An operator's screen stands on a steel tube, and this part holds the tube upright on the machine's deck. Datum: the deck's top face, on the tube's axis.

The tube is 40 mm outside with a 2 mm wall, and the screen's cables run down inside it. They pass through a 30 mm hole in the deck. The hole is lined with a bushing, whose rim stands 1.5 mm above the deck and is 31.4 mm across. The deck is 15 mm thick, with M6 threads at x = ±30, y = ±30.

Someone may lean on the screen's top edge, 623 mm up, with 100 N from any side. The fitter turns the screen to suit the operator and then locks it. The part is in full view. Twenty a year.

Leaning gives 100 N x 623 mm = 62 N m at the deck. The base is 80 mm square, so it tips about an edge 70 mm from the far pair of screws, and each of these carries 445 N: easy for M6.

The tube needs a long grip. A 54 mm boss rises to 66 mm, bored 40.3 mm from 6 mm above the deck, so 60 mm of tube is held and the side force at the mouth stays near 1 kN. The wall is 6.9 mm, enough thread for two M6 set screws, at 34 and 54 mm up. They lock the tube at any angle. They hold it by friction alone, so a hard twist is to be tested.

Below the bore a 33 mm hole clears the bushing's rim and leaves a ledge for the tube to stand on. Base and boss are milled from one aluminium block, with no weld to clean up, and anodised dark.

The part in build123d (millimetres):

```python
"""Post socket. The lines on panels, plate, duct and cables belong to the rest of the machine, and don't shape this part."""

import math
from copy import copy
from itertools import product as every
from build123d import *

UP, DOWN, RIGHT, LEFT, REAR, FRONT = (0, 0, 1), (0, 0, -1), (1, 0, 0), (-1, 0, 0), (0, 1, 0), (0, -1, 0)
HERE, CUT = Location(), Mode.SUBTRACT
PITCH = {3: 0.5, 4: 0.7, 5: 0.8, 6: 1, 8: 1.25, 12: 1.75, 16: 1.5, 22: 1.5, 24: 1.5}
CLEARANCE = {3: 3.4, 4: 4.5, 5: 5.5, 6: 6.6, 8: 9}
COUNTERBORE = {3: 6.2, 4: 7.8, 5: 9.5, 6: 11, 8: 14}
LENGTHS = (5, 6, 8, 10, 12, 14, 16, 20, 25, 30, 35, 40, 45, 50, 55, 60)


def pm(half, middle=0):
    return (middle - half, middle + half)


def grid(*axes):
    return list(every(*(a if isinstance(a, (tuple, list)) else (a,) for a in axes)))


def facing(spot, way, across=None):
    """A place at spot, with its z along way and its x along across."""
    return Location(Plane(spot, x_dir=across, z_dir=way))


class Bolts:
    """Like screws through a piece that is thick. Spots lie on the joint face, and way points to the heads.
    into: thickness of a piece that is tapped through; deep: the most thread that a screw may take."""

    def __init__(self, head, d, thick, way, spots, sunk=False, into=None, deep=None):
        self.head, self.d, self.thick, self.into = head, d, thick, into
        self.sunk = d + 0.5 if sunk is True else float(sunk)
        self.grip = thick - self.sunk
        self.length = max(n for n in LENGTHS if n - self.grip <= (deep or min(into or 2 * d, 2 * d)) + 0.01)
        self.thread = math.ceil(2 * (self.length - self.grip + 1.5 * PITCH[d])) / 2
        self.seats = [facing(spot, way) for spot in spots]

    def on(self, *places):
        other = copy(self)
        other.seats = [place * own for place in places for own in self.seats]
        return other

    def only(self, *numbers):
        other = copy(self)
        other.seats = [self.seats[k] for k in numbers]
        return other


def caps(*a, **k):
    return Bolts("Cap", *a, **k)


def outline(points):
    """A sketch through corners (u, v), or (u, v, radius) where they are rounded."""
    with BuildSketch() as shape:
        Polygon(*[p[:2] for p in points], align=None)
        for u, v, radius in (p for p in points if len(p) == 3):
            fillet(shape.vertices().sort_by_distance((u, v, 0))[0], radius)
    return shape.sketch


def oblong(u, v, radius=0):
    return [(a, b, radius) if radius else (a, b) for a, b in ((u[0], v[0]), (u[1], v[0]), (u[1], v[1]), (u[0], v[1]))]


def prism(axis, points, span, mode=Mode.ADD):
    """Extrudes an outline along an axis: (y, z) corners for X, (x, z) for Y, (x, y) for Z."""
    plane, way = {"X": (Plane.YZ.offset(span[0]), RIGHT), "Y": (Plane.XZ.offset(-span[0]), REAR), "Z": (Plane.XY.offset(span[0]), UP)}[axis]
    extrude([face.moved(plane.location) for face in outline(points).faces()], span[1] - span[0], dir=way, mode=mode)


def turned(profile, places=(HERE,), mode=Mode.ADD):
    """Revolves (radius, z) corners about the z of each place."""
    section = Face(Wire.make_polygon([(r, 0, z) for r, z in profile]))
    with Locations(*places):
        add(Solid.revolve(section, 360, Axis.Z), mode=mode)


def rod(d, length, way, spots, mode=Mode.ADD):
    with Locations(*[facing(spot, way) for spot in spots]):
        Cylinder(d / 2, length, align=(Align.CENTER, Align.CENTER, Align.MIN), mode=mode)


def drill(*sets):
    """Clearance holes, with their counterbores or countersinks."""
    for b in sets:
        r, top = CLEARANCE[b.d] / 2, b.thick
        if b.head == "Countersunk":
            mouth = [(r, top - (1.12 * b.d - r)), (1.12 * b.d, top)]
        else:
            mouth = [(r, b.grip), (COUNTERBORE[b.d] / 2, b.grip), (COUNTERBORE[b.d] / 2, top)] if b.sunk else [(r, top)]
        turned([(0, 0), (r, 0), *mouth, (0, top)], b.seats, CUT)


def point(place, spot=(0, 0, 0)):
    return [round(v, 3) + 0.0 for v in (place * Pos(*spot)).position]


def heading(place, way=UP):
    return [round(v, 5) + 0.0 for v in (place * Pos(*way)).position - place.position]


WIDTH, DEPTH = 1020, 700
PROFILE = 40
FRAME_Z = (100, 520)
DECK_T = 15
DECK_Z = FRAME_Z[1] + DECK_T
HALF = PROFILE / 2
MID_Z = sum(FRAME_Z) / 2
BACK_T = 3
GUSSET_OUT = 18
PANEL_IN = HALF - GUSSET_OUT
LEFT_PANEL = facing((-WIDTH / 2 + PANEL_IN, DEPTH / 2, MID_Z), LEFT, FRONT)
RIGHT_PANEL = facing((WIDTH / 2 - PANEL_IN, DEPTH / 2, MID_Z), RIGHT, REAR)
REAR_PANEL = facing((0, DEPTH - PANEL_IN, MID_Z), REAR, LEFT)
BACK = facing((0, DEPTH - PROFILE - BACK_T, MID_Z), FRONT, RIGHT)  # x right, y up, z out of the plate
DIN_Y = 105
DUCT_Y = 0
DUCT_W = 40
DUCT_H = 60
DUCT_PITCH = 20
ON_RAIL = {  # x, width, height, depth
    "Breaker": (340, 54, 82, 70), "Mains filter": (280, 52, 90, 62), "Contactor": (220, 54, 78, 86), "Safety relay": (160, 48, 100, 112),
    "Power supply": (90, 64, 124, 113), "Fuse block": (30, 32, 72, 58), "PLC": (-80, 180, 90, 75), "Terminal strip": (-280, 210, 60, 48)}
LOW_ROW_Y = -50
EARTH_STUD = (6.5, 1, 8)
LINE_Y = 190
DECK = Pos(0, LINE_Y, DECK_Z)
HEAD_X = 70
HEAD = DECK * Pos(HEAD_X, 0)
HEAD_STROKE = 59
CYLINDER_TOP = 477
CYLINDER_D = 22
EJECTOR_Y = (62, 76)
EJECTOR_Z = (355, 425)
POST_D = 40
SOCKET = (80, 54)
SOCKET_Z = (6, 21, 66)
SOCKET_BOLTS = caps(6, SOCKET_Z[1], UP, grid(pm(30), pm(30), 0), into=DECK_T)
SOCKET_SCREWS = [facing((0, POST_D / 2, z), REAR) for z in (34, 54)]
GROMMET = (24, 30)  # bore, hole


def set_screw_hole(d, radius, z=0):
    rod(d, radius, REAR, [(0, 0, z)], CUT)


HEAD_PISTON = CYLINDER_TOP - 22
LUG_END = (0, 18, 3)
PANEL_EARTHS = [panel * facing((x, 60, 0), DOWN, RIGHT) for panel, x in ((LEFT_PANEL, -100), (RIGHT_PANEL, 100), (REAR_PANEL, 380))]
BAND_Z = (HEAD_PISTON - 15, HEAD_PISTON - HEAD_STROKE - 12)
CABLES = []
FREE_TERMINALS = grid(list(range(-380, -219, DUCT_PITCH)), (13, 19, 25, 31))
LEAD = (2.6, "#d4d4d0 rubber")
EARTH_WIRE = (3, "#9cb82c plastic")


def at(spot, way=None, body="frame", place=DECK):
    return [body, Vector(point(place, spot)), Vector(heading(place, way)).normalized() if way else None]


def via(*spots, body="frame"):
    return [at(spot, body=body) for spot in spots]


def aimed(way):
    """Where no direction is given, a cable runs halfway between those of the spans on either side."""
    spans = [(b[1] - a[1]).normalized() for a, b in zip(way, way[1:])]
    return [[body, spot, aim or (spans[max(k - 1, 0)] + spans[min(k, len(spans) - 1)]).normalized()] for k, (body, spot, aim) in enumerate(way)]


def cable(kind, *ways):
    through = [[body, [round(v, 1) for v in spot], [round(v, 3) for v in aim]] for body, spot, aim in aimed(sum(ways, []))]
    CABLES.append({"d": kind[0], "finish": kind[1], "through": through})


def band(d, place, way=DOWN):
    return [at((-d / 2 - 4, 0, -7 if way == DOWN else 15), way, place=place)]


def from_lug(place, body="frame", lift=0):
    return [at(LUG_END, REAR, body, place * Pos(0, 0, lift))]


def terminal(name, x, z=22):
    """From the duct, through one of its slots, into a device above or below it."""
    side, y = (1, DIN_Y - ON_RAIL[name][2] / 2) if name in ON_RAIL else (-1, LOW_ROW_Y)
    return [at((x, DUCT_Y + side * (DUCT_W / 2 - 4), z), (0, side, 0), place=BACK), at((x, y, z), (0, side, 0), place=BACK)]


def into_duct(name, x, z=22):
    return [at((x, DUCT_Y - 8, DUCT_H + 25), DOWN, place=BACK), *terminal(name, x, z)]


def next_input():
    return into_duct("Terminal strip", *FREE_TERMINALS.pop(0))


EJECTOR_FOOT, JUNCTION_FOOT = ([[at((x, y, EJECTOR_Z[0]), UP, place=HEAD)] for x, y in grid((-61, -54), ys)] for ys in (sum(EJECTOR_Y) / 2, (83, 88, 93)))
UNDER_COVER = [[at((x, 48, 279), REAR), at((x, y, 305), UP)] for x, y in ((16, 67), (11, 76), (6, 76))]
for z, way, foot in zip(BAND_Z, UNDER_COVER[1:], (3, 0)):
    cable(LEAD, band(CYLINDER_D, HEAD * Pos(0, 0, z)), via((36, -4, z - 24), (10, 6, z - 58), (5, 22, 296)), way, JUNCTION_FOOT[foot])
for place, way in zip(PANEL_EARTHS, ([(-470, 470, 310)], [(470, 460, 320), (300, 480, 400), (-150, 500, 370)], [(-400, 686, 316), (-427, 662, 302), (-420, 590, 298)])):
    cable(EARTH_WIRE, from_lug(place, lift=EARTH_STUD[1]), [at(spot, place=HERE) for spot in way], next_input())

with BuildPart() as part:
    prism("Z", oblong(pm(SOCKET[0] / 2), pm(SOCKET[0] / 2), 4), (0, SOCKET_Z[1]))
    rod(SOCKET[1], SOCKET_Z[2], UP, [(0, 0, 0)])
    rod(POST_D + 0.3, SOCKET_Z[2], UP, [(0, 0, SOCKET_Z[0])], CUT)
    rod(GROMMET[1] + 3, SOCKET_Z[0], UP, [(0, 0, 0)], CUT)
    for place in SOCKET_SCREWS:
        set_screw_hole(6, SOCKET[1] / 2, place.position.Z)
    drill(SOCKET_BOLTS)

result = part.part
```
